- Joins a propeller motor and two guard arms to the end of a cross tube.
- Datum: where the propeller's axis crosses the tube's axis at right angles.
- Tube: ground to 19.97 mm outside and held with retaining compound, with two 3.2 mm holes right through it, parallel to the propeller's axis, 12.5 mm either side of the datum.
- Motor: base 39.9 mm across, four M3 threads 4 mm deep, 12.5 mm from its axis in a cross, two of them in line with the tube. The shaft's end needs free space behind the base.
- Guard arms: 3 mm sheet, standing on edge, running out 30° outboard of square to the tube on each side. Each has two M3 clearance holes 33 mm from the axis, 6.5 mm above and below the tube's axis.
- Loads: 22 N thrust, 0.55 N m motor torque, a 100 N knock along an arm.
- 120 a year; outdoors, dry.

One block does three jobs here, with faces and holes that must agree, so it is milled from 6061-T6. At this number a casting tool would not pay.

The tube runs through a 20 mm bore, with 0.03 mm of play for the retaining compound. Two of the four motor screws pass through block and tube together, so they key the mount and set the thrust's direction without any extra part. The other two pass 1 mm outside the tube.

The block is 26.5 mm high, so M3 × 30 screws reach 3.5 mm into the motor's 4 mm threads. That leaves 3 mm of metal over the tube and 3.5 mm under it. A 9 mm hole clears the shaft's end.

The arms bolt to two lugs, 6 mm thick and as high as the block, set at 30°. Each has two M3 threads, 13 mm apart, so an arm can't swing on one screw.

CAD program (CadQuery, mm):

```python
"""Motor mount."""

import math
import cadquery as cq

TUBE_D = 20
MOUNT_W, MOUNT_Y, MOUNT_Z, LUG_R, LUG_T, LUG_BOLT_R, LUG_BOLT_Z = 34, (-22, 20), (-13.5, 13), 40, 6, 33, 6.5
ARM_ANGLE = 30
ARM_T = 3
MAIN_MOTOR = dict(d=46.4, base=39.9, stator=40, stack=10, holes=(25, 25), deep=4, seat=18, stud=18)  # 4010


def sin(degrees):
    return math.sin(math.radians(degrees))


def cos(degrees):
    return math.cos(math.radians(degrees))


def length(span):
    return span[1] - span[0]


def motor_holes(motor):
    across, along = motor["holes"]
    return [(across / 2, 0), (-across / 2, 0), (0, along / 2), (0, -along / 2)]


def lug_point(radius, aside):
    return radius * cos(ARM_ANGLE) - aside * sin(ARM_ANGLE), radius * sin(ARM_ANGLE) + aside * cos(ARM_ANGLE)


def lug_screws(aside, depth):
    """The four arm screws' holes, going into the lugs, aside from the arms' middle planes."""
    lug = cq.Plane(
        origin=(*lug_point(LUG_BOLT_R, aside), 0),
        xDir=(cos(ARM_ANGLE), sin(ARM_ANGLE), 0),
        normal=(-sin(ARM_ANGLE), cos(ARM_ANGLE), 0),
    )
    screws = cq.Workplane(lug).pushPoints([(0, -LUG_BOLT_Z), (0, LUG_BOLT_Z)]).circle(1.5).extrude(depth)  # M3
    return screws.union(screws.mirror("YZ"))


def mount_body():
    near, far = ARM_T / 2, ARM_T / 2 + LUG_T
    half = [(MOUNT_W / 2, MOUNT_Y[0]), lug_point((MOUNT_W / 2 + near * sin(ARM_ANGLE)) / cos(ARM_ANGLE), near), lug_point(LUG_R, near), lug_point(LUG_R, far),
            lug_point((MOUNT_Y[1] - far * cos(ARM_ANGLE)) / sin(ARM_ANGLE), far)]
    body = (
        cq.Workplane("XY", origin=(0, 0, MOUNT_Z[0]))
        .polyline(half + [(-x, y) for x, y in reversed(half)])
        .close()
        .extrude(length(MOUNT_Z))
    )
    for corners, radius in (((half[1], half[4]), 5.5), ((half[0],), 3), ((half[2], half[3]), 1)):
        body = (
            body.edges("|Z")
            .filter(lambda e: any(math.dist((abs(e.Center().x), e.Center().y), c) < 0.01 for c in corners))
            .fillet(radius)
        )
    return body


mount = (
    mount_body()
    .cut(cq.Workplane("XZ").circle(TUBE_D / 2).extrude(1.5 * MOUNT_W, both=True))
    .cut(cq.Workplane("XY").circle(4.5).extrude(MOUNT_W))  # clears the shaft's end
    .cut(cq.Workplane("XY").pushPoints(motor_holes(MAIN_MOTOR)).circle(1.6).extrude(MOUNT_W, both=True))
    .cut(lug_screws(ARM_T / 2, LUG_T + 0.5))
)

result = mount
```
